- An amber line of light in the left side of a toy tank's sloping nose, lit by one LED from inside.
- Datum: the rear inner corner of its slot, seen from above; x runs forward, y outward.
- Slot corners: (0, 0), (32.5, 0), (39.5, -3.7), (39.5, -1.2), (33.5, 2.6), (0, 2.6) mm.
- The skin is 1.4 mm thick. It falls 12 degrees forward up to x = 5, then 28 degrees.
- The LED is a 3 mm type with a 3.8 mm collar. Dome and body stand 4.2 mm above the collar, and its leads go straight down.
- The wall of the lower body stands at y = 4.3.
- Fingers press on it from outside.
- Yearly need: 100,000.

The strip has to pass light and fill a bent slot that is only 2.6 mm wide. I mould it in amber polycarbonate, which is clear and tough enough for a finger's push.

A rib fills the slot with 0.1 mm of play on each side and ends 0.1 mm below the skin. Behind the skin it widens to a flange 1.2 mm thick, which follows both slopes. The flange takes the cement and stops the strip from being pulled out. Its outer edge is at y = 4.0, just clear of the wall.

The LED needs a seat that holds it upright, so a round socket hangs from the flange 11.5 mm ahead of the datum. Its hole is 3.12 mm at the mouth and narrows slightly, so the lamp centres itself and its collar stops at the rim. The hole is about 4.6 mm deep on its axis, enough for the 4.2 mm of lamp. Everything draws vertically, so the mould needs no slide.

The model, in CadQuery:

```python
"""Light strip left, drawn where it stands in the tank: x forward, y left, z up from the ground. The brief's datum lies at x = 80.5, y = 41.7."""

import math
import cadquery as cq

WALL = 1.4
CORE_DRAFT = 0.6  # the lamp's socket and its hole
LED_SEAT_D = 3.06  # takes a 3 mm T-1 lamp
DECK_Z = 75.3
DECK_LINE = [(48, DECK_Z), (85.5, 67.5), (127, 45.5)]  # x, z where the deck breaks
NOSE_BEVEL = [(124.6, 38.6), (117.3, 53.5)]
NOSE_BEVEL_FOOT = (121.8, 53.5, 44.5)
STRIP_PLAN = [(80.5, 41.7), (113, 41.7), (120, 38), (120, 40.5), (114, 44.3), (80.5, 44.3)]
STRIP_FLANGE = [(79.4, 38.2), (108, 38.2), (112, 35.8), (122, 35.8), (122, 42), (115, 45.7), (79.4, 45.7)]
STRIP_LED = (92, 41.5, 56.5)
LENS_FLANGE = 1.2


def glacis_z(x):
    """The height of the glacis at x."""
    (x0, z0), (x1, z1) = DECK_LINE[-2:]
    return z0 + (z1 - z0) * (x - x0) / (x1 - x0)


def across(a, b):
    """The facet that runs across the tank through two (x, z) corners."""
    return (a[0], 0, a[1]), (b[0], 0, b[1]), (a[0], 10, a[1])


def deck_body(inset):
    """Deck, glacis and nose bevel above the strip, each moved in by inset."""
    a, b = ((x, y, glacis_z(x)) for x, y in NOSE_BEVEL)
    facets = [*(across(p, q) for p, q in zip(DECK_LINE, DECK_LINE[1:])), (a, NOSE_BEVEL_FOOT, b)]
    body = cq.Workplane("XY").box(500, 400, 400)
    for corners in facets:
        p, q, r = (cq.Vector(*corner) for corner in corners)
        plane = cq.Plane(p, normal=(q - p).cross(r - p))
        body = body.cut(cq.Workplane(plane).workplane(offset=-inset).rect(1500, 1500).extrude(600))
    return body


def make_light_strip_left():
    """Amber rib on a flange, with a socket for its lamp."""
    x, y, z = STRIP_LED
    flange = cq.Workplane("XY").workplane(offset=40).polyline(STRIP_FLANGE).close().extrude(40)
    rib = (
        cq.Workplane("XY")
        .workplane(offset=40)
        .polyline(STRIP_PLAN)
        .close()
        .offset2D(-0.1, "intersection")
        .extrude(40)
    )

    root = 70
    lean = (root - z) * math.tan(math.radians(CORE_DRAFT))
    outer = (LED_SEAT_D + 2.3) / 2
    bore = (LED_SEAT_D + 0.06) / 2
    socket = (
        cq.Workplane("XZ", origin=(x, y, 0))
        .polyline([(bore, z), (outer, z), (outer + lean, root), (bore - lean, root)])
        .close()
        .revolve(360, (0, 0, 0), (0, 1, 0))
    )

    return (
        flange.intersect(deck_body(WALL))
        .union(rib.intersect(deck_body(0.1)))
        .cut(deck_body(WALL + LENS_FLANGE))
        .union(socket.intersect(deck_body(WALL + LENS_FLANGE / 2)))
    )


result = make_light_strip_left()
```
